The rail is the level bottom member of a wall tire rack's side frame; 40,000 are needed a year, for damp garages. Measured from the frame's back face and from the rail's underside, it runs out to a corner at 765 mm, meeting a 30 mm square steel upright at the wall (end cut at 45 degrees) and a 30 mm square steel brace that rises from the outer corner at 65 degrees (end cut at 32.5 degrees to the rail). Two crossbars, at least 320 mm apart, are clamped to its inner face by 3/8 in bolts 15 mm above the underside; the customer must be able to place them from 55 to 711 mm out in steps of 90 mm at most. Each bar presses down with 420 N, with half as much again in reserve, and each bolt squeezes the rail with 4.7 kN under a 20.6 mm washer.

Both neighbours are 30 mm square, so I take square tube of that size and mitre it at 45 and 32.5 degrees. The corners close without caps, and the tube welds all round.

The bar positions span 656 mm. Seven steps would be 94 mm, too coarse, so there are eight steps of 82 mm and nine holes. They are 10.5 mm, an easy fit for the bolt, and are drilled through both walls in one jig so that they line up. The last hole's edge stays 11 mm clear of the outer mitre.

With the corners taken as hinges, the worst bending is about 90 N·m, which on a section modulus of 1.7 cm³ gives 53 MPa. The bolt's squeeze matters more. I choose a 1.8 mm wall in S355 to bear it without sleeves; a test must confirm that it doesn't dent. Powder coat goes on after welding, and the holes vent the tube.

The part in CadQuery (millimetres):

```python
"""Rail."""

from math import radians, tan
import cadquery as cq

TUBE, TUBE_R = 30, 3
TUBE_WALL = 1.8  # bears the bolts' squeeze under their washers without sleeves
DEPTH = 765
SLOPE = 65
BAR_HOLE = 10.5  # clears a 3/8 in bolt
RAIL_HOLES = [55 + 82 * i for i in range(9)]


def rounded_bar(size, radius):
    return (
        cq.Workplane("YZ", origin=(0, 0, TUBE / 2))
        .rect(size, size)
        .extrude(DEPTH)
        .edges("|X")
        .fillet(radius)
    )


# side view, mitred at the heel and the tip
side = (
    cq.Workplane("XZ")
    .polyline([
        (0, 0),
        (DEPTH, 0),
        (DEPTH - TUBE / tan(radians(SLOPE / 2)), TUBE),
        (TUBE, TUBE),
    ])
    .close()
    .extrude(TUBE, both=True)
)

bolt_holes = (
    cq.Workplane("XZ")
    .pushPoints([(x, TUBE / 2) for x in RAIL_HOLES])
    .circle(BAR_HOLE / 2)
    .extrude(TUBE, both=True)
)

rail = (
    rounded_bar(TUBE, TUBE_R)
    .cut(rounded_bar(TUBE - 2 * TUBE_WALL, TUBE_R - TUBE_WALL))
    .intersect(side)
    .cut(bolt_holes)
)

result = rail
```
